Two of these bearings, one at each end, support a small steel gear shaft in a servo, so 100,000 are needed a year. Each fits a blind hole in glass-filled plastic, 2.0 mm across and 1.4 deep. The shaft's hardened journal is 1.185 mm in diameter and 1.5 long, with a 0.2 mm chamfer at its tip; the gear's shoulder runs 0.3 mm from the plastic face and must never rub on it. At stall the more heavily loaded end carries 62 N. In motion the shaft turns at up to about 2,000 rpm, with grease applied once at assembly.

A hardened journal running straight in glass-filled plastic would wear its hole and let the gear centres drift. Brass C360 runs well against hardened steel with grease, and turns quickly from bar in this quantity.

The bore is 1.2 mm, giving 0.015 mm of running play. After the chamfers about 1.1 mm of journal bears, so the pressure at stall is 62 / (1.185 × 1.1) = 48 MPa. That occurs when the shaft is almost still.

The outside is 2.02 mm, a 0.02 mm press in the hole. The length is 1.6 mm in a hole 1.4 deep, so the bush stands 0.2 mm proud. The gear's shoulder then meets brass after 0.1 mm of travel and cannot reach the plastic.

Both outer edges have 0.1 mm chamfers, and the one opposite the mouth leads into the hole. The mouth of the bore is countersunk to 1.4 mm to guide the journal in.

The model, in OpenSCAD:

```openscad
// Arbor bush.

$fn = 96;

BREAK = 0.1;
ARBOR_BORE_D = 1.2;
ARBOR_BUSH_D = 2.0;
BUSH_L = 1.6;
BUSH_PRESS = 0.02;  // as turned; a knurl then stands up and bites into the moulding
outside_d = ARBOR_BUSH_D;
bore_d = ARBOR_BORE_D;

module bush() {
    outside_r = (outside_d + BUSH_PRESS) / 2;
    bore_r = bore_d / 2;

    rotate_extrude()
        polygon([
            [bore_r, 0],
            [outside_r - BREAK, 0],
            [outside_r, BREAK],
            [outside_r, BUSH_L - BREAK],
            [outside_r - BREAK, BUSH_L],
            [bore_r + BREAK, BUSH_L],  // countersunk at the top only
            [bore_r, BUSH_L - BREAK]
        ]);
}

bush();
```
